- Joins nine coils into a three-phase star, every third coil in series, inside a servo motor: 1.8 A continuous, 9 A peak, 320 V link.
- Datum: motor axis, angles from the first coil, z = 0 on the supports.
- Supports: nine insulating walls, between radius 20.3 and 22.8.
- Coil ends: 18 wires, Ø0.45 bare and Ø0.6 with solder, at radius 14, 8° to either side of each coil; coils are 40° apart.
- Power socket: three Ø1 pins, 4.2 mm apart in a straight row square to the radius, the middle one at radius 18.8 and −60°.
- Sensor socket: insulating stem, 3.8 mm round the axis by 2.8 mm, round-ended, at radius 20.2 and −20°.
- A Ø22 bearing must pass through the middle at assembly.
- Metal housing: Ø48 bore around it. A bearing hub begins at z = 5.1.
- 1,500 a year; the motor is cut off at 145 °C.

Eighteen wire ends in fixed places suit a circuit board better than hand-made joints, and 1,500 a year need no tool. The board is FR4, 1.6 mm thick, and should be ordered in a grade that softens above the 145 °C cut-off.

The 25 mm bore lets the bearing through with 1.5 mm all round, and leaves 1.15 mm of board inside the wire holes. The outside is 46 mm across: it covers the supports and stays 1 mm from the metal housing.

Wire holes are 0.7 mm for the 0.45 mm wire, so solder can rise in them. Pin holes are 1.3 mm for the 1 mm pins: a plated hole can come out 0.1 mm small, and one of 1.1 mm would then leave no room for pin and solder. The sensor's stem gets a slot of 3.9 × 2.9 mm. The stem lines it, so the sensor's leads cross the board without touching it.

The program draws the board alone, which joins nothing: its copper must be laid out, to the figures that follow, before it is ordered. It gets plated holes and four layers of 70 µm copper, one for each phase and one for the star point, with tracks 1.5 mm wide, which 1.8 A warms by under 5 °C. Each phase goes one way round from its pin through its three coils, so its tracks never cross. The board is dipped in resin with the winding, so 0.8 mm between tracks and other live copper in the same layer is enough; between evenly spaced layers lies 0.44 mm of solid FR4, which is ample for 320 V. All four layers keep to one lane, between radius 15.45 and 16.95, with short spurs to their holes. With pads 0.3 mm wide round the holes, the lane passes the wires' pads by 0.8 mm and the pins' by 0.9 mm. No copper comes within 2 mm of the outer edge, which keeps it 3 mm from the metal housing.

CAD program (build123d, mm):

```python
"""Connection ring."""

from math import cos, radians, sin
from build123d import *

TEETH = 9
TOOTH_PITCH = 360 / TEETH
TAIL_R = 14
TAIL_SPREAD = 8
RING_D, RING_BORE, RING_T, TAIL_HOLE = 46, 25, 1.6, 0.7
TAIL_ANGLES = [TOOTH_PITCH * k + side * TAIL_SPREAD for k in range(TEETH) for side in (-1, 1)]
HEADER_R = 18.8
HEADER_ANGLE = -1.5 * TOOTH_PITCH
HEADER_PITCH = 4.2
HEADER_HOLE = 1.3  # after plating, which can leave it 0.1 smaller
SOCKET_R, SOCKET_ANGLE, SOCKET_STEM, STEM_PLAY = 20.2, -0.5 * TOOTH_PITCH, (3.8, 2.8), 0.1


def polar(r, angle):
    return r * cos(radians(angle)), r * sin(radians(angle))


HEADER_PINS = [Vector(HEADER_R, HEADER_PITCH * k).rotate(Axis.Z, HEADER_ANGLE) for k in (0, -1, 1)]  # U, V, W

with BuildPart() as ring:
    with BuildSketch():
        Circle(RING_D / 2)
        Circle(RING_BORE / 2, mode=Mode.SUBTRACT)
        with Locations(*[polar(TAIL_R, angle) for angle in TAIL_ANGLES]):
            Circle(TAIL_HOLE / 2, mode=Mode.SUBTRACT)
        with Locations(*HEADER_PINS):
            Circle(HEADER_HOLE / 2, mode=Mode.SUBTRACT)
        with PolarLocations(SOCKET_R, 1, SOCKET_ANGLE):
            SlotOverall(SOCKET_STEM[0] + STEM_PLAY, SOCKET_STEM[1] + STEM_PLAY, rotation=90, mode=Mode.SUBTRACT)
    # The thickness includes four layers of 0.07 copper, which are not drawn; their tracks are 1.5 wide, between radius 15.45 and 16.95
    extrude(amount=RING_T)

result = ring.part
```
